Please design the upright that carries a guide rail of our tray lift. We need 40 a year.

Heights are from its lower end, sideways sizes from the rail's centreline.
- It stands between two horizontal beams, 2,205 mm apart. Both have clearance holes for M8 at 0 and at 45 mm toward the lift's middle, 22.5 mm behind the rail's seat.
- The rail is 20 mm wide and 1,870 mm long, and starts at 133 mm. Its M5 screws are 180 mm apart.
- A 12 mm service pin must go through from behind, 45 mm from the rail's centreline, at 456, 936, 1,416 and 1,896 mm. It carries up to 1,030 N while a belt is changed.
- Stop bars, end switches and cable clips also fasten here, at heights set during assembly.
- A guard stands 90 mm behind the rail's seat. It is a panel that lifts off, and is off whenever the pin is put in.

Each of four loaded carriages puts about 30 N m on the rail. Dry, indoors.

The upright needs two working lines 45 mm apart, one for the rail and one for the pin. Our 90 × 45 mm slotted section in 6063-T6 has a slot on each, so I saw it to 2,205 mm and machine no rail seat.

The rail's M5 screws go into slot nuts, as do stop bars, switches and clips, which can then be set to height. At each end both cores are tapped M8, 24 mm deep. They lie on the beams' hole lines, and two screws an end keep the upright from twisting under the carriages.

Four 12.2 mm holes cross the whole 45 mm depth on the second line, which leaves the pin 0.2 mm of play. They pass through the core, the thickest metal on that line. The lowest is 456 mm up, far from the end threads.

All other fastening is by slot, so the work is one saw length, four threads and four holes in a jig.

The model, in CadQuery:

```python
"""Upright. z runs up from its lower end. x is measured from the middle of the section: the rail's centreline lies at x = -22.5, the pin's holes at x = 22.5."""

import cadquery as cq

CELL, HALF = 45, 22.5
SLOT, SLOT_ROOM, LIP = 10, 20, 3
CORE, CORE_BORE, WEB = 16.5, 6.8, 1.2
SKIN, CORNER = 1.5, 3
END_THREAD = 24
TOP = 2400
BASE_Z = 127.5
BASE_TOP = BASE_Z + HALF
BELT_LEVEL = 700
LOAD_LEVEL = BELT_LEVEL - 2
SHELVES, SHELF_PITCH = 4, 480
PACKED_PITCH = 90
PLATFORM_SHEET = 2
LOCKING_HOLE = 12.2
PAIR = (-HALF, HALF)
LENGTH = TOP - CELL - BASE_TOP
TAP = 8

room, core = SLOT_ROOM / 2, CORE / 2
cores = [(x, 0) for x in PAIR]

# T-slot, open towards +y
slot = [(SLOT / 2, HALF + 1), (SLOT / 2, HALF - LIP), (room, HALF - LIP), (room, room + WEB), (core - WEB, core)]
slot_room = cq.Workplane("XY").polyline([(-u, v) for u, v in slot] + slot[::-1]).close().extrude(LENGTH)

# hollow between the two cores
void = [(HALF - room - SKIN, HALF - SKIN), (HALF - room - SKIN, room + SKIN - WEB), (HALF - core, core - WEB)]
void_room = (
    cq.Workplane("XY")
    .polyline(
        void
        + [(u, -v) for u, v in reversed(void)]
        + [(-u, -v) for u, v in void]
        + [(-u, v) for u, v in reversed(void)]
    )
    .close()
    .extrude(LENGTH)
)

# hollows in the four corners
near, far = room + SKIN, HALF - SKIN
corner_rooms = (
    cq.Workplane("XY", origin=(HALF, 0, 0))
    .polyline([(near, near), (far, near), (far, far - WEB), (far - WEB, far), (near, far)])
    .close()
    .extrude(LENGTH)
    .mirror("YZ", union=True)
    .mirror("XZ", union=True)
)

upright = (
    cq.Workplane("XY")
    .rect(2 * CELL, CELL)
    .extrude(LENGTH)
    .edges("|Z")
    .fillet(CORNER)
    .cut(void_room)
    .cut(corner_rooms)
)
for x, angle in [(-HALF, 0), (-HALF, 90), (-HALF, 180), (HALF, 0), (HALF, 180), (HALF, 270)]:
    upright = upright.cut(slot_room.rotate((0, 0, 0), (0, 0, 1), angle).translate((x, 0, 0)))

# core bores, tapped M8 at both ends
upright = upright.cut(cq.Workplane("XY").pushPoints(cores).circle(CORE_BORE / 2).extrude(LENGTH))
for z in (0, LENGTH - END_THREAD):
    upright = upright.cut(cq.Workplane("XY", origin=(0, 0, z)).pushPoints(cores).circle(TAP / 2).extrude(END_THREAD))

# locking holes
levels = [LOAD_LEVEL + k * SHELF_PITCH - PLATFORM_SHEET - PACKED_PITCH - BASE_TOP for k in range(SHELVES)]
locking_holes = (
    cq.Workplane("XZ")
    .pushPoints([(HALF, z) for z in levels])
    .circle(LOCKING_HOLE / 2)
    .extrude(HALF, both=True)
)

result = upright.cut(locking_holes)
```
